We make 1,500 shakers a year that warm sample tubes in a removable metal block. This plate stays on the machine and passes heat into the block. x and y are from its middle, in mm.

- Seat blocks of 98 x 76.5 and 111 x 76.5. Locate the smaller by its 4.2 mm holes at (±32, 0), 8 deep. With tubes it weighs 0.8 kg and circles at 1 mm radius, 1,000 rpm.
- Take underneath a flat 360 W heater, 100 x 72, with M3 screws at (±32, ±16); an M3 sensor at (0, 0); an M4 cut-out at (-15, -44); an M4 earth at (22, -46).
- Fit a tub 122.6 x 114.6 inside, on a 3 mm wide edge gasket. M4 screws hold the tub from below at (-36, -46) and (36, 46).
- Pass four M4 screws from above at (±52, ±46).
- Anchor a cover by M4 bolts at (±44.5, ±53), 25 N each, landing 3 above the block's underside.
- Keep spills off the heater.
- Work at 100 °C.

Heat has to spread from a flat heater into the block, at 360 / (10 x 7.2) = 5 W/cm². Aluminium 6061 conducts well and is light, which matters on a moving platform. The plate is milled, since both faces must be flat to pass heat.

It measures 122 x 114 mm, with 0.3 mm of play a side in the tub. The seat is 3 mm deep, so the cover lands on the rim at the right height. It is 111.5 x 77 mm for the larger block, and a 1 mm chamfer leads the block in. The smaller one is held by two 4 mm dowels, pressed into 3.98 mm holes. They take 0.8 x 0.001 x 105² = 9 N. The dowels stay in the plate and stand 7 mm above the seat, so a larger block with a plain underside would rest on them, clear of the heat. The larger block's designer is therefore asked for the same two 4.2 mm holes at (±32, 0), 8 deep, which leave 1 mm over the dowels. A larger block without them can't be used here.

Thickness follows from the threads. Except for the four corner screws, every hole is blind, so no spill runs through them to the heater. The rim is 11 mm thick for M4 holes 9.4 mm deep; the 8 mm under the seat take M3 holes 6 mm deep. Each further millimetre would add 38 g to heat and shake.

The plate is anodised, with the threads, dowel holes and earth point left bare.

CAD program (CadQuery, mm):

```python
"""Heating plate."""

import cadquery as cq


def corners(x, y):
    return [(-x, -y), (x, -y), (x, y), (-x, y)]


def pair(x, *rest):
    return [(-x, *rest), (x, *rest)]


STANDOFFS = corners(52, 46)
BLIND_M3 = 6
BLIND_M4 = 9.4
FIT = 0.02
CARRIER_SCREWS = [(-36, -46), (36, 46)]
PLATE_W = 122
PLATE_D = 114
PLATE_T = 11
PLATE_R = 4
SEAT_W, SEAT_D, SEAT_DEPTH, SEAT_CHAMFER = 111.5, 77, 3, 1  # takes 98 and 111 x 76.5 blocks
DOWELS = pair(32, 0)
DOWEL_D = 4
DOWEL_IN = 5
HEATER_SCREWS = corners(32, 16)
CUTOUT_AT = (-15, -44)
PLATE_EARTH = (22, -46)
BLOCK_R = 3
COVER_BOLTS = corners(44.5, 53)

top = cq.Workplane("XY", origin=(0, 0, PLATE_T))
seat = cq.Sketch().rect(SEAT_W, SEAT_D).vertices().fillet(BLOCK_R + 0.25)
seat_rim = cq.selectors.BoxSelector(
    (-SEAT_W / 2 - 0.5, -SEAT_D / 2 - 0.5, PLATE_T - 0.1),
    (SEAT_W / 2 + 0.5, SEAT_D / 2 + 0.5, PLATE_T + 0.1),
)

result = (
    cq.Workplane("XY")
    .box(PLATE_W, PLATE_D, PLATE_T, centered=(True, True, False))
    .edges("|Z")
    .fillet(PLATE_R)
    .copyWorkplane(top)
    .placeSketch(seat)
    .cutBlind(-SEAT_DEPTH)
    .edges(seat_rim)
    .chamfer(SEAT_CHAMFER)
    .copyWorkplane(top)
    .pushPoints(STANDOFFS)
    .cskHole(4.5, 9, 90)
    .copyWorkplane(top)
    .pushPoints(COVER_BOLTS)
    .circle(2)
    .cutBlind(-BLIND_M4)
    .copyWorkplane(top)
    .pushPoints(DOWELS)
    .circle((DOWEL_D - FIT) / 2)
    .cutBlind(-(SEAT_DEPTH + DOWEL_IN + 0.7))
    .copyWorkplane(cq.Workplane("XY"))
    .pushPoints(HEATER_SCREWS + [(0, 0)])
    .circle(1.5)
    .cutBlind(BLIND_M3)
    .copyWorkplane(cq.Workplane("XY"))
    .pushPoints([CUTOUT_AT, PLATE_EARTH, *CARRIER_SCREWS])
    .circle(2)
    .cutBlind(BLIND_M4)
)
```
